Three equal pieces, stacked, make up most of a toy flower's stem. Heights are from the lower end, on the stem's axis.

- Stacking pitch: 51 mm.
- Joints: at both ends a round plug enters 8.5 mm. It is 4.45 mm in diameter, 4.6 over its crush ribs.
- Clip: a spring clip 13 mm high holds the stem anywhere between 8 and 32 mm. Its seat suits a 6.4 mm round, and two lips, 4.7 mm apart, hook round the rear.
- Leaf: a leaf with a socket of 3.2 mm bore can be pushed on at the left or the right. The socket's axis crosses the stem's at 2.6 mm, rises outward at 28 degrees, and its mouth lies 8 mm from the crossing, its floor 12.
- Room: a glass wall passes 8.9 mm in front of the axis at the clip. Below that it leans in, to 6.7 mm at the lower end of the lowest piece.
- Load: about 30 mN m of steady bending, from the flower's overhang.
- Indoors; 150,000 a year, at the lowest cost.

At this number and price it is an ABS moulding, and I want a mould that simply opens front to rear. The sockets are the difficulty, since a plain bore needs a sliding core at each end. I form each 4.4 mm socket, 8.7 deep, from three half-round windows: rear, front, rear. Together they enclose the plug, with no slide.

The shaft is 6.4 mm for the clip and swells to 8 mm at the ends, where the windows take material away. The weakest place is where the innermost window meets the front one, 5.2 mm from the end. Only the two sides join there, each a segment 1.2 mm thick and 5 mm wide. Their modulus is about 4 mm³, so 30 N mm gives some 7 MPa even without help from the plug.

A solid shaft would sink, so three rows of paired cells core it from the rear. Ribs of 1.2 mm stay between them, and the outer edges remain as rails for the clip's lips. The two leaf pegs point sideways because they then lie in the parting plane.

CAD program (CadQuery, mm):

```python
"""Stem segment."""

from math import radians, tan
import cadquery as cq

SEAT_DRAFT = 0.6            # degrees, on faces that seat or grip
SHUT_OFF = 3                # degrees, where the mould's halves meet through a window
GRIP = 0.05                 # interference of push fits, plastic in plastic
PLAY = 0.2                  # running clearance of moulded pieces
LEAD = 0.3                  # lead-in chamfer
SEGMENT_L = 51
STEM_R, NODE_R, NODE_L = 3.2, 4, 10
PLUG_D, PLUG_L = 4.4, 8.5
WINDOWS = (0, 1.5, 5.2, PLUG_L + PLAY)  # rear, front and rear windows that together form a socket
CELL_W, CELL_L, CELL_RIB, CELL_ROWS = 1.2, 9.7, 1.2, 3
TWIG_D, TWIG_L, TWIG_Z, TWIG_RISE = 3.2, 11, 2.6, 28


def stem_windows():
    """The windows of the upper and lower socket; side -1 is the rear. Where two meet, their walls lean."""
    r, lean, out = PLUG_D / 2, 5 * tan(radians(SHUT_OFF)), []
    for z0, z1, side, lean0, lean1 in zip(WINDOWS, WINDOWS[1:], (-1, 1, -1), (0, -lean, lean), (-lean, lean, 0)):
        walls = (
            cq.Workplane("YZ")
            .polyline([(-5, z0 - lean0), (5, z0 + lean0), (5, z1 + lean1), (-5, z1 - lean1)])
            .close()
            .extrude(3, both=True)
        )
        window = (
            cq.Workplane("XY", origin=(0, 0, z0 - 1))
            .moveTo(r, 0)
            .threePointArc((0, -side * r), (-r, 0))
            .lineTo(-r - 0.15, side * 5)
            .lineTo(r + 0.15, side * 5)
            .close()
            .extrude(z1 - z0 + 2)
            .intersect(walls)
        )
        out += [window.mirror("XY", (0, 0, SEGMENT_L / 2)), window]
    return out


top, first = SEGMENT_L, (SEGMENT_L - (CELL_ROWS - 1) * (CELL_L + CELL_RIB)) / 2
node = [(STEM_R + (NODE_R - STEM_R) * f * f, NODE_L - (NODE_L - LEAD) * f) for f in (0, 0.3, 0.7, 1)]
upper_node = [(r, top - z) for r, z in node]

stem = (
    cq.Workplane("XZ")
    .moveTo(0, 0)
    .lineTo(NODE_R - LEAD, 0)
    .lineTo(*node[-1])
    .spline(node[-2::-1], includeCurrent=True)
    .lineTo(*upper_node[0])
    .spline(upper_node[1:], includeCurrent=True)
    .lineTo(NODE_R - LEAD, top)
    .lineTo(0, top)
    .close()
    .revolve(360, (0, 0), (0, 1))
)

twig = (
    cq.Workplane("XZ", origin=(0, 0, TWIG_Z))
    .polyline([(0, 2), (2.1, 2), (2.1, 6), ((TWIG_D + GRIP) / 2, 6.6), ((TWIG_D + GRIP) / 2, TWIG_L - 0.5),
               (TWIG_D / 2 - 0.5, TWIG_L), (0, TWIG_L)])
    .close()
    .revolve(360, (0, 0), (0, 1))
)
for side in (1, -1):
    stem = stem.union(twig.rotate((0, 0, TWIG_Z), (0, 1, TWIG_Z), side * (90 - TWIG_RISE)))

for window in stem_windows():
    stem = stem.cut(window)

depth = 5.8
growth = 2 * depth * tan(radians(SEAT_DRAFT))
cell = (
    cq.Workplane("XZ", origin=(0, 0.8, 0))
    .rect(CELL_W, CELL_L)
    .workplane(offset=depth)
    .rect(CELL_W + growth, CELL_L + growth)
    .loft(ruled=True)
)
for k in range(CELL_ROWS):
    z = first + k * (CELL_L + CELL_RIB)
    for side in (1, -1):
        stem = stem.cut(cell.translate((side * (CELL_RIB + CELL_W) / 2, 0, z)))
    for side in (1, -1):        # blunts the rail beside each cell
        rail = side * (CELL_RIB / 2 + CELL_W)
        stem = stem.cut(
            cq.Workplane("XY", origin=(0, 0, z - CELL_L / 2))
            .polyline([(rail, -1.9), (rail + side * 2, -3.2), (rail, -4.5)])
            .close()
            .extrude(CELL_L)
        )

result = stem
```
